Inside a camera ball, a fork carries the ball on its tilt axis and turns with a pan shaft. Datum: the ball's centre, x along the tilt axis, z along the shaft away from its root. The shaft's end, 13.96 mm across and 10.5 mm long, stands on a shoulder at z −55 and has an M3 cross thread at z −49.5, open towards +y only. Leads come up its 8 mm bore. At x 25 the tilt motor's base bolts on with four M2.5 on a 12 mm radius; its leads enter at the centre. On the other side a 6 × 13 × 5 bearing must end within x −27. The camera between is 32 mm wide. Everything must stay within 57.5 mm of the centre. The ball weighs 0.35 kg and sees 12 g on landing. Tilt runs from −40° to 100°. 60 a year.

At 12 g the ball pulls with 41 N, about 20 N on each leg. Legs 5 mm thick and 24 mm wide at the floor, 44 mm below the axis, see about 9 MPa, low enough for PA12. Powder printing forms the whole fork. Only the bearing's and the shaft's seats are then reamed in a jig, because they set the axes.

The legs stand 40 mm apart, clear of the camera, and the outside is trimmed to a sphere of 56.6 mm radius. The floor is 11 mm deep, so the shaft's end is held over its full length, and its socket opens upwards for the leads. An M3 screw from the side locks it.

One leg has a low boss, so the 5 mm bearing can sit against a 1.5 mm shoulder. The other takes the motor, with an 11 mm hole for its leads. Four holes in the bearing leg let a driver reach the motor's screws. A 13 mm hole in each leg saves weight; stress there is again about 9 MPa.

The model, in build123d:

```python
"""Yoke. About the ball's centre."""

import math
from build123d import *

BALL_R = 61
BALL_WALL = 2.4
SHAFT_END_D = 14
BRUSH = 1
YOKE_LEGS, YOKE_R, YOKE_FLOOR, YOKE_HALF, YOKE_EYE = (20, 25), 55, -44, 12, 17
YOKE_SCREW_Z = -49.5
TILT_BASE_R = 12
TILT_BEARING = (6, 13, 5)
CLEAR = {2: 2.2, 2.2: 2.5, 2.5: 2.8, 2.9: 3.3, 3: 3.4, 4: 4.5, 5: 5.5}
FAR = 300
SUB, CUT_TO = Mode.SUBTRACT, Mode.INTERSECT


def sin(degrees):
    return math.sin(math.radians(degrees))


def cos(degrees):
    return math.cos(math.radians(degrees))


def rod(d, start, way, length):
    """A cylinder, as a boss or a hole, from a point along a direction."""
    return Solid.make_cylinder(d / 2, length, Plane(origin=start, z_dir=way))


TILT_BASE_SCREWS = [(TILT_BASE_R * cos(a), TILT_BASE_R * sin(a)) for a in range(45, 360, 90)]

inner, outer = YOKE_LEGS
with BuildPart() as yoke:
    with BuildSketch(Plane.XZ) as arch:
        Circle(YOKE_R + 1)
        with Locations((0, YOKE_R)):
            Rectangle(2 * outer, 4 * YOKE_R, mode=CUT_TO)
        with Locations((0, YOKE_FLOOR)):
            RectangleRounded(2 * inner, 2 * YOKE_R, 9, align=(Align.CENTER, Align.MIN), mode=SUB)
    extrude(amount=YOKE_EYE + 1, both=True)
    with BuildSketch(Plane.YZ):
        Circle(YOKE_EYE)
        Polygon((-YOKE_EYE + 0.2, -2), (-YOKE_HALF, YOKE_FLOOR), (-YOKE_HALF, -YOKE_R), (YOKE_HALF, -YOKE_R), (YOKE_HALF, YOKE_FLOOR), (YOKE_EYE - 0.2, -2), align=None)
    extrude(amount=outer + 1, both=True, mode=CUT_TO)
    Sphere(BALL_R - BALL_WALL - BRUSH - 1, rotation=(0, 90, 0), mode=CUT_TO)
    add(rod(TILT_BEARING[1] + 4, (-outer, 0, 0), (-1, 0, 0), 1.5))
    add(rod(TILT_BEARING[1] + 0.05, (-outer - 1.5, 0, 0), (1, 0, 0), TILT_BEARING[2]), mode=SUB)
    add(rod(11, (-FAR, 0, 0), (1, 0, 0), 2 * FAR), mode=SUB)
    add(rod(13, (-FAR, 0, -27), (1, 0, 0), 2 * FAR), mode=SUB)  # lightening
    for y, z in TILT_BASE_SCREWS:
        add(rod(CLEAR[2.5], (0, y, z), (1, 0, 0), FAR), mode=SUB)
        add(rod(4.4, (0, y, z), (-1, 0, 0), FAR), mode=SUB)  # for the driver
    add(rod(SHAFT_END_D + 0.05, (0, 0, -FAR), (0, 0, 1), FAR + YOKE_FLOOR + 1), mode=SUB)
    add(rod(3.1, (0, 0, YOKE_SCREW_Z), (0, 1, 0), FAR), mode=SUB)

result = yoke.part
```
